- Gripper jaw for vacuum blood tubes, used on the 16 mm cap in one place and on the 13 mm body in another.
- Datum: z along the gripper from its back, x from the closing plane.
- Finger: outer face at x 4.9 when shut, ends at z 50, M2 threads at z 41 and 47; it opens 3 mm.
- The tube is gripped at z 62 through a bonded rubber pad 12 x 14 mm: 1.5 mm thick for caps, 3 mm for bodies. The rubber should be squeezed by 0.5 mm.
- In the store the next tubes stand 25.9 mm to each side, with 16 mm caps, and the open jaw goes down between them.
- Gripping force 11 N, at most 17.
- Yearly need: 300.

The gap between caps rules this jaw. A neighbour's cap begins 25.9 - 8 = 17.9 mm from the closing plane. With its outside at x 12, the jaw reaches 15 when open and passes with 2.9 mm to spare.

The pad's face follows from the squeeze. A cap has a radius of 8, so the 1.5 mm pad must end at 7.5 and its seat lies at x 9. A tube body has a radius of 6.5, and the 3 mm pad ends at 6. The same seat suits both, so one jaw does both jobs.

That leaves a leg 3 mm thick and 12 wide. At 17 N, 11 mm from its root, it sees 187 N mm on 18 mm³, or about 10 MPa. Beside the finger the jaw is 7.1 mm thick, and two M2 screws pass through it.

I mill it from aluminium in one simple step, then tumble and anodise it.

CAD program (FreeCAD, mm):

```python
"""Tube jaw."""

import FreeCAD as App
import Part
from FreeCAD import Vector

X = Vector(1, 0, 0)
CLEAR = {2: 2.4, 3: 3.4, 4: 4.5, 5: 5.5, 6: 6.6}
FINGER_HOLES = (41, 47)
GRIP_Z = 62


def pair(pitch, middle=0):
    return middle - pitch / 2, middle + pitch / 2


def block(xs, ys, zs):
    corner = Vector(min(xs), min(ys), min(zs))
    return Part.makeBox(abs(xs[1] - xs[0]), abs(ys[1] - ys[0]), abs(zs[1] - zs[0]), corner)


jaw = block((4.9, 12), pair(12), (37, GRIP_Z + 8))
near = [e for e in jaw.Edges if e.BoundBox.XLength > 7 and e.CenterOfMass.z < 37.1]
jaw = jaw.makeFillet(1, near)
far = [e for e in jaw.Edges if e.BoundBox.XLength > 7 and e.CenterOfMass.z > GRIP_Z + 7.9]
jaw = jaw.makeFillet(2, far)

jaw = jaw.cut(block((0, 9), pair(14), (51, 80)))
for z in FINGER_HOLES:
    jaw = jaw.cut(Part.makeCylinder(CLEAR[2] / 2, 8, Vector(12, 0, z), -X))

result = jaw
Part.show(result)
```
